A server processor is clipped under its cooler, and both are lowered into the socket together. This part holds the processor, by hand and without tools, one way round only.

Datum: the middle of the cooler's base plate, heights from its underside.
- Processor: substrate 56.5 x 76 x 1.7 mm, top face at -6.1; lid 50 x 70 x 3 mm on it. Notches 2.4 mm wide and 2 mm deep at x = 17 in both short ends. Pin 1 is at the corner (-x, +y).
- A vapour chamber, 56 x 100 mm, reaches down to -2; below that only its 50 x 70 mm contact face, to -3.
- Base plate: 1.2 mm thick, with notches 4 mm wide whose floors lie at x = ±36; at y = ±37.5 on the +x side, ±35 on the other. The fins leave 2.2 mm free above these. Both ends, at y = ±54, have a notch 48 mm wide and 1.5 mm deep in the middle.
- Nuts with 6.8 mm rings pass at (±34.3, 0) and ±(33.5, 48), guide posts at ±(33.8, -47.5).
- The socket has room for catches at the middle of the processor's short ends.
- Grease sticks lid to cooler; a blade must get in to part them.
- Near 90 °C; UL 94 V-0. 30,000 a year.

Snaps that open and close again, near 90 °C, point to flame-rated polycarbonate, moulded in a plain two-plate tool. Slots beside the arms let the steel through to form the barbs.

The plate is 1.2 mm thick and lies just under the chamber. Its window gives the lid 0.3 mm of play all round, and a ledge below it backs the substrate. Two keys enter the processor's notches. Four hooks catch the base plate by 0.5 mm, and their unequal places allow one way round.

The arms are short. Bent by 0.5 mm, a hook, 3.7 mm long from the plate's top to its catch, would strain by 1.5 x 1.1 x 0.5 / 3.7² = 6.0%, too much for repeated use. So each hook stands on a neck beside a slot, and each end latch on a 22 mm bridge between two slots; these twist instead. Tabs below the hooks release them.

A 6 mm channel leads a blade to the lid's pin 1 corner, and a triangular window marks pin 1. Round cut-outs, open to the long edges, clear the middle nuts.

The part in FreeCAD (millimetres):

```python
"""Carrier. Each hook stands on a neck and each latch on a bridge, which twist so that the short arms needn't bend.

Heights are from the carrier plate's underside, 3.3 mm below the base plate's underside.
Only CONTACT_Z, CPU_Z and CARRIER_Z are from the base plate's top.
"""

import math

import FreeCAD as App
import Part
from FreeCAD import Vector

LENGTH = 108
BASE_T = 1.2
MIDDLE_NUTS = [(-34.3, 0), (34.3, 0)]  # on the socket's two loading studs
HOOK_X = 36
HOOK_Y = {1: 37.5, -1: 35}  # by side: they differ, so that the carrier goes on one way round only
CHAMBER_T = 2
PEDESTAL = 1
GREASE_T = 0.1
CPU_L = 76
CPU_T = 1.7
KEY_X = 17
KEY_NOTCH_W = 2.4
KEY_NOTCH = 2
LID_W, LID_L, LID_T, LID_R = 50, 70, 3, 3
CONTACT_Z = -BASE_T - CHAMBER_T - PEDESTAL
CPU_Z = CONTACT_Z - GREASE_T - LID_T - CPU_T
ACCESS_D = 9
CARRIER_Z, CARRIER_T, CARRIER_W, CARRIER_END_W, CARRIER_WALL_H = -4.5, 1.2, 72, 47, 4.3
CARRIER_L, WING_X, WING_Y = 80, 29, 52
FINGER_X, PAD_L, PAD_W, PAD_Y, CORNER_PAD = 38.2, 3.4, 1.6, 7, (24.8, -52.8)
ARM_T, ARM_GAP, CATCH, LEAD_IN, BARB_H, BARB_LAND, SLOT_W = 1.1, 0.1, 0.5, 0.6, 1.6, 0.2, 1.1
HOOK_W, HOOK_GAP, NECK_L, LUG_L, RELEASE_H = 3, 0.4, 4.5, 3, 2.5
LATCH_W, LATCH_GAP, BRIDGE_L, BRIDGE_W = 6, 0.1, 22, 2.4  # in the reliefs at the LGA 3647 socket's ends; confirm them with its drawing
LID_PLAY, LEDGE_T, LEDGE_GAP, LEDGE_CHAMFER, KEY_H = 0.6, 1.3, 0.1, 0.7, 1
PRY_W, PRY_L, PIN_1_MARK, PIN_1_R = 6, 7, (-18, 45), 2
DRAFT = 1
INSIDE_R = 0.6

X_AXIS, Z_AXIS = Vector(1, 0, 0), Vector(0, 0, 1)


def four(x, y):
    return [(x, y), (-x, y), (-x, -y), (x, -y)]


HOOK = (
    HOOK_W,
    HOOK_GAP - CARRIER_Z,
    [
        App.Placement(Vector(side * HOOK_X, end * y, 0), App.Rotation(Z_AXIS, 90 - 90 * side))
        for side, y in HOOK_Y.items()
        for end in (-1, 1)
    ],
)
LATCH = (
    LATCH_W,
    CARRIER_Z + CARRIER_T - CPU_Z + LATCH_GAP,
    [
        App.Placement(Vector(0, end * CPU_L / 2, CARRIER_T), App.Rotation(Z_AXIS, 90 * end))
        * App.Placement(Vector(0, 0, 0), App.Rotation(X_AXIS, 180))
        for end in (-1, 1)
    ],
)
ARM_X = 2 * ARM_GAP


def placed(shape, placement):
    shape = shape.copy()
    shape.Placement = placement
    return shape


def polygon(points):
    """A closed wire."""
    return Part.makePolygon(points + points[:1])


def plate(wire):
    """A prism as thick as the carrier plate."""
    return Part.Face(wire).extrude(Vector(0, 0, CARRIER_T))


def rounded(width, length, radius, z=0):
    corners = [Vector(x, y, z) for x, y in four(width / 2 - radius, length / 2 - radius)]
    if radius == 0:
        return polygon(corners)
    arcs = [Part.makeCircle(radius, corner, Z_AXIS, 90 * i, 90 * i + 90) for i, corner in enumerate(corners)]
    edges = []
    for arc, following in zip(arcs, arcs[1:] + arcs[:1]):
        start = arc.valueAt(arc.LastParameter)
        end = following.valueAt(following.FirstParameter)
        edges += [arc, Part.makeLine(start, end)]
    return Part.Wire(edges)


def drafted(width, length, height, radius=0, draft=DRAFT):
    """A block from z = 0 to the height, which narrows on the way; a negative draft widens it."""
    inset = abs(height) * math.tan(math.radians(draft))
    end_radius = radius - inset if radius else 0
    start = rounded(width, length, radius)
    end = rounded(width - 2 * inset, length - 2 * inset, end_radius, height)
    return Part.makeLoft([start, end], True, True)


def slot(length, width):
    x, r = (length - width) / 2, width / 2
    edges = [
        Part.LineSegment(Vector(-x, -r, 0), Vector(x, -r, 0)),
        Part.Arc(Vector(x, -r, 0), Vector(x + r, 0, 0), Vector(x, r, 0)),
        Part.LineSegment(Vector(x, r, 0), Vector(-x, r, 0)),
        Part.Arc(Vector(-x, r, 0), Vector(-x - r, 0, 0), Vector(-x, -r, 0)),
    ]
    return plate(Part.Wire([edge.toShape() for edge in edges]))


def snap_arm(width, catch):
    tip = catch + BARB_H
    profile = [
        (ARM_X, 0),
        (ARM_X + ARM_T, 0),
        (ARM_T, tip),
        (LEAD_IN, tip),
        (-CATCH, catch + BARB_LAND),
        (-CATCH, catch),
        (ARM_GAP, catch),
    ]
    face = Part.Face(polygon([Vector(x, -width / 2, z) for x, z in profile]))
    return face.extrude(Vector(0, width, 0)).common(drafted(4 * ARM_T, width, tip))


def quarter(side, end):
    """A quarter of the outline, from the long side to the end."""
    finger_start = HOOK_Y[side] - HOOK_W / 2 - NECK_L - LUG_L
    finger_end = HOOK_Y[side] + HOOK_W / 2
    points = [
        (CARRIER_W / 2, finger_start),
        (FINGER_X, finger_start),
        (FINGER_X, finger_end),
        (CARRIER_W / 2, finger_end),
        (CARRIER_W / 2, CARRIER_L / 2),
    ]
    if side == end:  # wings beside the corner nuts
        points += [(WING_X, CARRIER_L / 2), (WING_X, WING_Y)]
    else:
        points += [(CARRIER_END_W / 2, CARRIER_L / 2)]
    points += [(CARRIER_END_W / 2, LENGTH / 2)]
    return [Vector(side * x, end * y, 0) for x, y in points]


substrate = CPU_Z + CPU_T - CARRIER_Z
outline = quarter(1, 1) + quarter(-1, 1)[::-1] + quarter(-1, -1) + quarter(1, -1)[::-1]
opening = (LID_W + LID_PLAY, LID_L + LID_PLAY)

face = Part.Face(polygon(outline))
face = face.makeOffset2D(2 * INSIDE_R).makeOffset2D(-2 * INSIDE_R)  # out and in again: rounds the inside corners
carrier = face.extrude(Vector(0, 0, CARRIER_T))

cuts = [plate(rounded(*opening, LID_R))]
for x, y in MIDDLE_NUTS:
    cuts.append(Part.makeCylinder(ACCESS_D / 2, CARRIER_T, Vector(x, y, 0)))
hook_slot = slot(HOOK_W + 2 * NECK_L, SLOT_W).rotated(Vector(0, 0, 0), Z_AXIS, 90)
for side, y in HOOK_Y.items():
    for end in (-1, 1):
        cuts.append(hook_slot.translated(Vector(side * (HOOK_X + ARM_X - SLOT_W / 2), end * y, 0)))
latch_slot = slot(BRIDGE_L, SLOT_W)
for y in (-SLOT_W / 2, BRIDGE_W + SLOT_W / 2):
    for end in (-1, 1):
        cuts.append(latch_slot.translated(Vector(0, end * (CPU_L / 2 + ARM_X + y), 0)))
mark = [
    Vector(
        PIN_1_MARK[0] + PIN_1_R * math.cos(math.radians(angle)),
        PIN_1_MARK[1] + PIN_1_R * math.sin(math.radians(angle)),
        0,
    )
    for angle in (60, 180, 300)
]
cuts.append(plate(polygon(mark)))
carrier = carrier.cut(cuts)

# a channel that leads a blade over the lid's pin 1 corner
corner = App.Placement(Vector(-LID_W / 2, LID_L / 2, 0), App.Rotation(Z_AXIS, 135))
channel = Part.makeBox(4 * PRY_L, PRY_W, CARRIER_T, Vector(-2 * PRY_L, -PRY_W / 2, 0))
channel_floor = Part.makeBox(PRY_L, PRY_W + 2 * LEDGE_T, CARRIER_T, Vector(0, -PRY_W / 2 - LEDGE_T, -CARRIER_T))
carrier = carrier.cut(placed(channel, corner))
parts = [placed(channel_floor, corner)]

# the ledge centres the lid and backs the substrate; it stays above the socket's walls
ledge = drafted(
    opening[0] + 2 * LEDGE_T, opening[1] + 2 * LEDGE_T, substrate + LEDGE_GAP, LID_R + LEDGE_T
).cut(drafted(*opening, substrate + LEDGE_GAP, LID_R, -DRAFT))
bottom = min(ledge.Faces, key=lambda f: f.CenterOfMass.z)
inner_wire = [wire for wire in bottom.Wires if not wire.isSame(bottom.OuterWire)][0]
parts.append(ledge.makeChamfer(LEDGE_CHAMFER, inner_wire.Edges))

# keys in the package's notches
key = drafted(KEY_NOTCH_W - 2 * LID_PLAY, KEY_NOTCH - LID_PLAY / 2, substrate - KEY_H)
for end in (-1, 1):
    parts.append(key.translated(Vector(KEY_X, end * (CPU_L - KEY_NOTCH + LID_PLAY / 2) / 2, 0)))

# end walls, in the base plate's notches
end_wall = drafted(CARRIER_END_W, CARRIER_T, CARRIER_WALL_H - CARRIER_T)
for end in (-1, 1):
    parts.append(end_wall.translated(Vector(0, end * (LENGTH - CARRIER_T) / 2, CARRIER_T)))

# pads that bear on the base plate
pad = drafted(PAD_L, PAD_W, -BASE_T - CARRIER_Z, INSIDE_R)
for x, y in four(FINGER_X - PAD_L / 2, PAD_Y) + [CORNER_PAD, (-CORNER_PAD[0], -CORNER_PAD[1])]:
    parts.append(pad.translated(Vector(x, y, 0)))

for width, catch, places in (HOOK, LATCH):  # hooks for the base plate and latches for the processor
    arm = snap_arm(width, catch)
    for place in places:
        parts.append(placed(arm, place))

# pressed inward, these tabs rock the hooks open
tab = Part.makeBox(ARM_T, HOOK_W, RELEASE_H, Vector(ARM_X, -HOOK_W / 2, -RELEASE_H))
for place in HOOK[2]:
    parts.append(placed(tab, place))

result = carrier.multiFuse(parts).removeSplitter()
Part.show(result)
```
